Users bolt their servo to this piece, which forms the lower end of a planetary reducer. Datum: motor face and input axis, z up, mm.

- Motor: 60 square, pilot 50 x 3, four M4 on a 70 circle at 45°, shaft 14 x 30.
- Input shaft: runs in one 20 x 42 x 12 bearing, underside at z = 22, put in from above and kept by a 42 mm bore circlip.
- Its clamp ring, 34 x 10, has its middle at z = 10.5; the screw faces -Y at x = 11 and must be tightened with the motor on.
- Ring gear: stands at z = 40, 60 outside, with a recess 46 x 3.8 deep. A 44 x 1 O-ring seals it. A 3 mm dowel at 195° on a 52.5 circle sets its angle.
- Four M4 x 50 screws on that circle, from 60°, pass up through the ring gear into threads that begin at z = 63.5 and are 8.5 deep.
- Load: motor torque up to 3.8 N m, and the motor's weight.
- 1,000 a year.

The piece is square at the motor and round at the ring gear, so it is turned first and milled square after. Round 6061-T6 bar gives a light part, and it is anodised.

The corners are turned to 80 mm and kept full up to z = 12.5, just past the drill points of the motor threads at 12.0. From there a cone runs in to the 60 mm neck at 28.5 and blends into it with an 8 mm radius.

Inside, a 38 mm room clears the clamp ring, and its end is the shoulder for the bearing. The 42 mm seat is open at the top. The spigot round it is 3.6 mm high, with the O-ring's groove outside.

The long screws' heads lie in bores 20.5 mm deep, which puts 7 mm of thread into the far part. They are covered by the motor, so the reducer opens only with the motor off. An 8 mm side hole at x = 10.5 and z = 10.5 leads a key to the clamp screw.

The model, in FreeCAD:

```python
"""Motor adapter."""

from math import cos, radians, sin, tan

import FreeCAD as App
import Part
from FreeCAD import Vector

EDGE = 0.4  # broken edge
LEAD = 0.5  # lead-in of bores, spigots and shaft ends
MOUTH = 0.3  # countersink of holes
SLIP = 0.03  # clearance of a pilot, taken off the spigot
DRILL_POINT = 140
PITCH = {2.5: 0.45, 3: 0.5, 4: 0.7, 5: 0.8, 8: 1.25}
CLEARANCE = {2.5: 2.9, 3: 3.4, 4: 4.5, 5: 5.5}
COUNTERBORE = {3: 6, 4: 7.5}
DOWEL_D = 3
DOWEL_L = 8
PIN_PRESS = 0.02
DOWEL_TIGHT = DOWEL_D - PIN_PRESS
REAM_STOCK, REAM_RUN_OUT = 0.2, 1
COLUMN = 60
B6004 = (20, 42, 12, 27, 37)
DIN472_42 = (42, 44.5, 1.75, 1.85, 4.1, 5.9)
ACCESS_X, ACCESS_D = 10.5, 8
CORNER_D = 80
PILOT_D = 50
PILOT_ROOM = 4
BOLT_PCD = 70
CASE_SPIGOT_D = 46
CASE_SPIGOT_H = 3.6
CASE_GROOVE_D = 44.4
CASE_GROOVE_W = 1.3
CASE_GROOVE_Z = 1.6
CASE_M = 4
CASE_PCD = 52.5
CASE_ANGLE = 60
CASE_HEAD_H = 20.5
CASE_DOWEL_ANGLE = 15
ADAPTER_H, CONE_LOW, CONE_HIGH, CONE_BLEND, ADAPTER_ACCESS_Z = 40, 12.5, 28.5, 8, 10.5
MOTOR_M = 4
MOTOR_THREAD = 10
ADAPTER_ROOM_D = 38
INPUT_BEARING_Z = 22


def polar(r, angle):
    return r * cos(radians(angle)), r * sin(radians(angle))


def bolt_circle(d, count, first=0):
    return [polar(d / 2, first + k * 360 / count) for k in range(count)]


BOLT_HOLES = bolt_circle(BOLT_PCD, 4, 45)
CASE_HOLES = bolt_circle(CASE_PCD, 4, CASE_ANGLE)
ADAPTER_DOWEL = bolt_circle(CASE_PCD, 2, CASE_DOWEL_ANGLE)[1:]
DOWEL_H = DOWEL_L / 2


def section(*steps):
    """Half section of a turned piece from its corners (diameter, height) or (diameter, height, chamfer)."""
    points = [Vector(step[0] / 2, 0, step[1]) for step in steps]
    outline = []
    for k, (step, point) in enumerate(zip(steps, points)):
        neighbours = points[k - 1], points[(k + 1) % len(points)]
        outline += [point + (other - point).normalize() * step[2] for other in neighbours] if len(step) > 2 else [point]
    return Part.Face(Part.makePolygon(outline + outline[:1]))


def turned(*steps):
    return section(*steps).revolve(Vector(0, 0, 0), Vector(0, 0, 1), 360)


def hole(*steps, point=False, mouth=MOUTH):
    """A hole from z = 0 down through its steps (diameter, depth), with a countersunk mouth; a blind one ends in the drill's point."""
    first, (last, depth) = steps[0][0], steps[-1]
    wall = [(first + 2 * mouth, 0), (first, -mouth)] if mouth else [(first, 0)]
    for k, (d, end) in enumerate(steps):
        wall += [(d, -steps[k - 1][1]), (d, -end)] if k else [(d, -end)]
    tip = depth + point * last / 2 / tan(radians(DRILL_POINT / 2))
    return turned((0, 0), *wall, (0, -tip))


def tap_run_out(m):
    return 2 * PITCH[m]


def ream_drill(d):
    return round(d - REAM_STOCK, 1)


def tapped(m, thread):
    return hole((m, thread), (m - PITCH[m], thread + tap_run_out(m)), point=True)


def reamed(d, depth):
    return hole((d, depth), (ream_drill(d), depth + REAM_RUN_OUT), point=True)


def from_above(places, z):
    return [App.Placement(Vector(x, y, z), App.Rotation()) for x, y in places]


def from_below(places, z):
    return [App.Placement(Vector(x, y, z), App.Rotation(Vector(1, 0, 0), 180)) for x, y in places]


def from_front(places, distance):
    """Places (across, height) on the upright face that looks along -Y, at a distance from the axis."""
    turn = App.Rotation(Vector(0, 0, 1), -90) * App.Rotation(Vector(0, 1, 0), 90)
    return [App.Placement(Vector(across, -distance, z), turn) for across, z in places]


def drill(cutter, places):
    """The holes of one pattern, to be taken out of a piece."""
    return [cutter.transformed(place.toMatrix()) for place in places]


def circle_at(part, d, z):
    return [edge for edge in part.Edges if isinstance(edge.Curve, Part.Circle)
            and abs(edge.Curve.Radius - d / 2) + abs(edge.Curve.Center.z - z) < SLIP]


def groove(seat, bottom, start, end):
    return [(seat, start), (bottom, start), (bottom, end), (seat, end)]


def clip_groove(clip, z):
    """Corners of a circlip groove that begins at z and runs up."""
    seat, bottom, _, width, *_ = clip
    return groove(seat, bottom, z, z + width)


top, seat, spigot, ring = ADAPTER_H + CASE_SPIGOT_H, B6004[1], CASE_SPIGOT_D - SLIP, ADAPTER_H + CASE_GROOVE_Z
adapter = turned((PILOT_D, 0, LEAD), (CORNER_D, 0, EDGE), (CORNER_D, CONE_LOW), (COLUMN, CONE_HIGH), (COLUMN, ADAPTER_H, MOUTH), (spigot, ADAPTER_H),
                 *groove(spigot, CASE_GROOVE_D, ring - CASE_GROOVE_W / 2, ring + CASE_GROOVE_W / 2), (spigot, top, LEAD), (seat, top, LEAD),
                 *clip_groove(DIN472_42, INPUT_BEARING_Z + B6004[2])[::-1], (seat, INPUT_BEARING_Z), (ADAPTER_ROOM_D, INPUT_BEARING_Z),
                 (ADAPTER_ROOM_D, PILOT_ROOM, LEAD), (PILOT_D, PILOT_ROOM))
adapter = adapter.makeFillet(CONE_BLEND, circle_at(adapter, COLUMN, CONE_HIGH))
frame = Part.makeBox(2 * CORNER_D, 2 * CORNER_D, ADAPTER_H, Vector(-CORNER_D, -CORNER_D, 0))
frame = frame.cut(Part.makeBox(COLUMN, COLUMN, ADAPTER_H, Vector(-COLUMN / 2, -COLUMN / 2, 0)))
adapter = adapter.cut(frame).removeSplitter()
# Motor face: 50 H7 pilot and four M4 on a 70 circle
adapter = adapter.cut(drill(tapped(MOTOR_M, MOTOR_THREAD), from_below(BOLT_HOLES, 0)))
adapter = adapter.cut(drill(hole((COUNTERBORE[CASE_M], CASE_HEAD_H), (CLEARANCE[CASE_M], ADAPTER_H), mouth=0), from_below(CASE_HOLES, 0)))
adapter = adapter.cut(drill(reamed(DOWEL_TIGHT, DOWEL_H), from_above(ADAPTER_DOWEL, ADAPTER_H)))
# Hole through which a key reaches the motor clamp
adapter = adapter.cut(drill(hole((ACCESS_D, COLUMN / 3)), from_front([(ACCESS_X, ADAPTER_ACCESS_Z)], COLUMN / 2)))

result = adapter
Part.show(result)
```
